A robot cleaner's sprung bumper needs a lower edge that guides it and works its switches. x runs from the middle, y rearward from the wheel axle, z up from the floor, in mm.

- Shell above: radius 165 about (0, -3), underside at z 31.5, with six blind holes for 2.2 × 9.5 screws at radius 160.5, at ±13, ±39 and ±78 degrees from ahead.
- Guides: chassis posts 5.8 across at (±33, -141), with ledges at z 22 and 9 mm washers at z 24.8. Travel 5 rearward.
- Springs: 5.0 inside, 32 free, 0.25 N/mm, seated on the chassis at (±33, -105), z 29.5. Each pushes 1 to 1.5 N at rest.
- Switch plungers: tips at (±50, -146.5), z 29.5. They change over 0.5 in, and go 9 in at most.
- Chassis lip: radius 153 about the axle's middle, top at z 21.8.
- Side walls start at y 25.8 (z 22), 23.2 (z 28) and 22 (z 31.5).
- Impact: 4 kg at 0.3 m/s.
- 60,000 a year.

One moulding has to be edge, slide and switch actuator, so I mould it in PC-ABS, tough enough for knocks. An L section, 2.5 thick along the bottom, rises to meet the shell at z 31.5.

Two tongues reach inward over the chassis lip. Their slots are 6.2 wide on the 5.8 posts and stop the bumper at both ends of its 5 mm. At 2.5 thick under washers 2.8 above the ledges, a tongue has 0.3 of play and slides freely. Each ends in an upright wall at y -132, which leaves the spring 27 long: 5 × 0.25 = 1.25 N. A 2 × 4 stud keeps the coil in place.

Two ribbed fingers stop at y -146.8, 0.3 short of the plungers, so play alone doesn't press them. The screw heads sit in counterbores up to z 27.5, leaving 5.5 of thread in the shell. The ends lean with the side walls and still clear them by 1 mm when pushed in.

The model, in CadQuery:

```python
"""Bumper strip. Lower edge of the bumper, with its guide tongues, spring studs and switch fingers. A finger stands 0.3 mm off its plunger.
Struck at a flank, the bumper turns by 1 degree about the far post, and the near finger moves 1.4 mm: 0.6 past the switch's changeover."""

from math import cos, radians, sin, tan
import cadquery as cq

SIDES = (1, -1)  # left, right
FAR = 200  # beyond every piece


def polar(r, angle, y=0):
    """The place at radius r, so many degrees to the left of straight ahead, about (0, y)."""
    return r * sin(radians(angle)), y - r * cos(radians(angle))


WALL = 2.5
DRAFT = 0.6
SMALL_CLEAR = 2.4
HEIGHT = 96
DECK = 78
SEAM_Y, SEAM_LEAN, SEAM_GAP = 6, 19, 6
BUMPER_Y = -3
BUMPER_TRAVEL = 5
BAND_R = 165
STRIP_LOW, STRIP_TOP, STRIP_IN = 22, 31.5, 156
STRIP_SCREW_R, STRIP_SCREW_ANGLES, STRIP_SEAT = 160.5, (-78, -39, -13, 13, 39, 78), 27.5
TONGUE_X, TONGUE_POST_Y, TONGUE_END, FINGER_X, FINGER_END = 33, -141, -132, 50, -146.8
BUMPER_SPRING_Z, STUD_D = 29.5, 4


def seam_y(z, top=SEAM_Y):
    """Where a leaning seam passes the height z."""
    return top + (DECK - z) * tan(radians(SEAM_LEAN))


def level(z, places):
    """The given places at the height z."""
    return cq.Workplane("XY", origin=(0, 0, z)).pushPoints(places)


def rects(x, width, y0, y1, z):
    """A rectangle from y0 to y1 on either side, at the height z."""
    return level(z, [(side * x, (y0 + y1) / 2) for side in SIDES]).rect(width, y1 - y0)


def behind(top):
    """All that lies behind a leaning seam."""
    return (
        cq.Workplane("YZ")
        .polyline([(seam_y(0, top), 0), (FAR, 0), (FAR, HEIGHT), (seam_y(HEIGHT, top), HEIGHT)])
        .close()
        .extrude(FAR, both=True)
    )


top, screws = STRIP_LOW + WALL, [polar(STRIP_SCREW_R, a, BUMPER_Y) for a in STRIP_SCREW_ANGLES]

# Band and screw bosses
strip = (
    cq.Workplane("YZ", origin=(0, BUMPER_Y, 0))
    .polyline([
        (STRIP_IN, STRIP_LOW),
        (BAND_R - 2.3, STRIP_LOW),
        (BAND_R - 1.4, STRIP_LOW + 0.9),
        (BAND_R - 0.1, STRIP_TOP - 0.4),
        (BAND_R - 0.5, STRIP_TOP),
        (BAND_R - WALL, STRIP_TOP),
        (BAND_R - 3.6, top),
        (STRIP_IN, top),
    ])
    .close()
    .revolve(360, (0, 0, 0), (0, 1, 0))
    .cut(behind(SEAM_Y - SEAM_GAP))
    .union(level(top - 0.5, screws).circle(6.6 / 2).extrude(STRIP_TOP - top + 0.5, taper=DRAFT))
)

# Guide tongues, slotted for their posts, with the spring studs
slots = (
    level(STRIP_LOW, [(side * TONGUE_X, TONGUE_POST_Y - BUMPER_TRAVEL / 2) for side in SIDES])
    .slot2D(BUMPER_TRAVEL - 0.2 + 2 * 3.1, 2 * 3.1, 90)
    .extrude(WALL)
)
strip = (
    strip.union(rects(TONGUE_X, 13, -157.5, TONGUE_END, STRIP_LOW).extrude(WALL))
    .cut(slots)
    .union(rects(TONGUE_X, 8, TONGUE_END - WALL, TONGUE_END, top).extrude(BUMPER_SPRING_Z + 4 - top, taper=DRAFT))
    .union(rects(TONGUE_X, 2, TONGUE_END - 1, TONGUE_END + 5, BUMPER_SPRING_Z - STUD_D / 2).extrude(STUD_D, taper=DRAFT))
)

# Switch fingers
strip = (
    strip.union(rects(FINGER_X, 8, -152.5, FINGER_END, STRIP_LOW).extrude(WALL))
    .union(rects(FINGER_X, 8, FINGER_END - WALL, FINGER_END, top).extrude(STRIP_TOP - top, taper=DRAFT))
    .union(rects(FINGER_X, 1.8, -153, FINGER_END - 1, top).extrude(30 - top, taper=DRAFT))
)

# Screw holes
strip = (
    strip.cut(level(STRIP_LOW, screws).circle(4.6 / 2).extrude(STRIP_SEAT - STRIP_LOW, taper=DRAFT))
    .cut(level(STRIP_LOW, screws).circle(SMALL_CLEAR / 2).extrude(STRIP_TOP - STRIP_LOW))
)

result = strip
```
